- Senses overload in one breaker pole: it carries the pole's current, warms, bends and pushes the trip bar.
- Datum: z = 0 on top of the load strap (12 mm wide); y = 0 at the tip of the trip bar's calibrating screw, y positive away from the screw.
- Screw: at z = 40 mm, 0.5 mm clear when cold. It must then be pushed about 0.5 mm further, against up to 6.5 N.
- A flexible braid lands on the face away from the screw at z = 34 mm.
- A U-shaped magnet core, 13 mm wide inside, must stand on this part. Its back wall lies from y = 3.7 to 5.7 mm and its open side faces the screw.
- 50 A continuous; about 64 K above the air at the trip point.
- Output: 9,000 pieces a year.

The strip must bend far enough, push hard enough and not overheat at 50 A. I use copper-cored bimetal, 10 × 1.5 mm, stamped and bent to an L.

At the screw it bends 20e-6 × 64 × 40² / 1.5 = 1.4 mm when free. The gap takes 0.5 mm and the trip bar 0.5 mm. The rest is the strip's own flexing under about 6 N. Between foot and braid its resistance is 0.3e-6 × 0.034 / 15e-6 = 0.7 mΩ, so 50 A makes 1.7 W.

The 10 mm width leaves 1.5 mm to the core on each side, so the blade moves freely. The foot is 9 mm long. It reaches past the core's back wall, so the core has a seat and the joint to the strap has area. The blade ends 2.5 mm above the screw's axis.

CAD program (build123d, mm):

```python
"""Breaker bimetal. The brief's y = 0, z = 0 lies at Y = -42.5, Z = 11 here; both axes point the same way as the brief's."""

from build123d import *

CASE_FLOOR = 8
STRAP_T = 3
STRAP_TOP = CASE_FLOOR + STRAP_T
BIMETAL_Y, BIMETAL_T, BIMETAL_W, BIMETAL_TOP, BIMETAL_TOE = -41.25, 1.5, 10, 53.5, -33  # copper-cored, 0.3 microohm m, deflection 20e-6 a kelvin, toward the calibrating screw (-Y)


def outline(*corners):
    """A polygon; a corner (u, v, radius) is rounded."""
    if sum(a[0] * b[1] - a[1] * b[0] for a, b in zip(corners, corners[1:] + corners[:1])) < 0:
        corners = corners[::-1]
    with BuildSketch() as sketch:
        Polygon(*[corner[:2] for corner in corners], align=None)
        for u, v, *radius in corners:
            if radius and radius[0]:
                fillet(sketch.vertices().sort_by_distance((u, v, 0))[0], radius[0])
    return sketch.sketch


def folded(thickness, *path, radius=None):
    """The section of a bent strip, from the corners of its middle line; a corner (u, v, radius) has an inner radius of its own."""
    points, radii = [Vector(p[:2]) for p in path], [p[2] if p[2:] else radius or thickness for p in path]
    ways = [(b - a).normalized() for a, b in zip(points, points[1:])]
    left, right = [], []
    for point, inner, before, after in zip(points, radii, ways[:1] + ways, ways + ways[-1:]):
        mitre = Vector(-before.Y - after.Y, before.X + after.X) * (thickness / 2 / (1 + before.dot(after)))
        turn = before.cross(after).Z
        for side, sign in ((left, 1), (right, -1)):
            corner = point + mitre * sign
            side.append((corner.X, corner.Y, 0 if abs(turn) < 1e-6 else inner + thickness * (turn * sign < 0)))
    return outline(*left, *reversed(right))


def pad(sketch, start, end, on=Plane.XY, draft=0, mode=Mode.ADD):
    """Extrudes a sketch between two coordinates of the axis square to its plane; draft narrows it toward the end."""
    if on == Plane.XZ:
        start, end = -start, -end
    prism = extrude(sketch, abs(end - start), taper=draft, mode=Mode.PRIVATE)
    add(on.offset(start).location * (prism if end > start else prism.mirror(Plane.XY)), mode=mode)


foot = STRAP_TOP + BIMETAL_T / 2
with BuildPart() as bimetal:
    pad(folded(BIMETAL_T, (BIMETAL_TOE, foot), (BIMETAL_Y, foot), (BIMETAL_Y, BIMETAL_TOP)), -BIMETAL_W / 2, BIMETAL_W / 2, Plane.YZ)

result = bimetal.part
```
